Inside a robot's control cabinet, one panel carries the voltage converter, computer, satellite receiver and a small fuse block. It is wired on the bench and hung on the cabinet's back wall. Datum: the cabinet floor and the cabinet's middle.

- Three units with feet 196 x 88 mm and two M4 screws each, 180 mm apart along the middle.
- Fuse block 36 x 100 mm, on a foot 136 mm long, with M4 screws 120 mm apart. It belongs above the units.
- Two M10 screws hold the panel, 300 mm up, at 135 and 345 mm from the middle.
- Cable glands in the wall below reach 57 mm up.
- Door opening: 390 wide and 302 mm high, from 26 to 416 mm off the middle and 24 to 326 up.
- About 2.4 kg of equipment, shaken by field driving.
- 50 a year.

Everything must be reached through the door, so the panel stays within its opening: 330 mm wide and 250 high, from 75 to 405 mm off the middle and from 70 to 320 up. It also passes through flat, and clears the glands below by 13 mm.

The three units stand upright side by side at a pitch of 108 mm, which leaves 20 mm between them for cables. The fuse block lies across the top, 3 mm above their feet and between the two M10 screws. Leads from the fuses to the units below stay short.

Both fixing holes are near the top edge. The panel hangs from them and its lower part rests against the wall, so fitting it takes two screws.

It is 5 mm aluminium: light, stiff enough for 2.4 kg, and thick enough for tapped M4 holes. No nuts are needed behind it. Laser cutting makes the outline, and eight of the ten holes are tapped.

The part in FreeCAD (millimetres):

```python
"""Navigation panel, about its own middle, which hangs 195 above the cabinet's floor and 240 off the cabinet's middle.

x points up, y away from the cabinet's middle, and z from the wall toward the door.
"""

import FreeCAD as App
import Part
from FreeCAD import Vector

WALL_BOLTS = (-345, -135, 135, 345)
WALL_BOLT_Z = 300
PLATE_T = 5
UNIT_EARS = [(-90, 0), (90, 0)]
PANEL, PANEL_Y, PANEL_Z, PANEL_SLOTS = (250, 330), 240, 195, [(-15, y) for y in (-108, 0, 108)]
BRANCH_X = 104
BRANCH_EARS = [(0, -60), (0, 60)]


def rod(d, z0, z1, x, y):
    return Part.makeCylinder(d / 2, z1 - z0, Vector(x, y, z0))


def oblong(w, h, t, r):
    box = Part.makeBox(w, h, t, Vector(-w / 2, -h / 2, 0))
    return box.makeFillet(r, [e for e in box.Edges if e.BoundBox.ZLength > t / 2])


def ears(slots):
    return [(4, x + dx, y + dy) for x, y in slots for dx, dy in UNIT_EARS]


PANEL_BOLTS = [(11, WALL_BOLT_Z - PANEL_Z, y - PANEL_Y) for y in WALL_BOLTS if y > 0]
t = PLATE_T
holes = ears(PANEL_SLOTS) + PANEL_BOLTS + [(4, BRANCH_X + x, y) for x, y in BRANCH_EARS]

part = oblong(*PANEL, t, 6)
for d, x, y in holes:
    part = part.cut(rod(d, -1, t + 1, x, y))

result = part
Part.show(result)
```
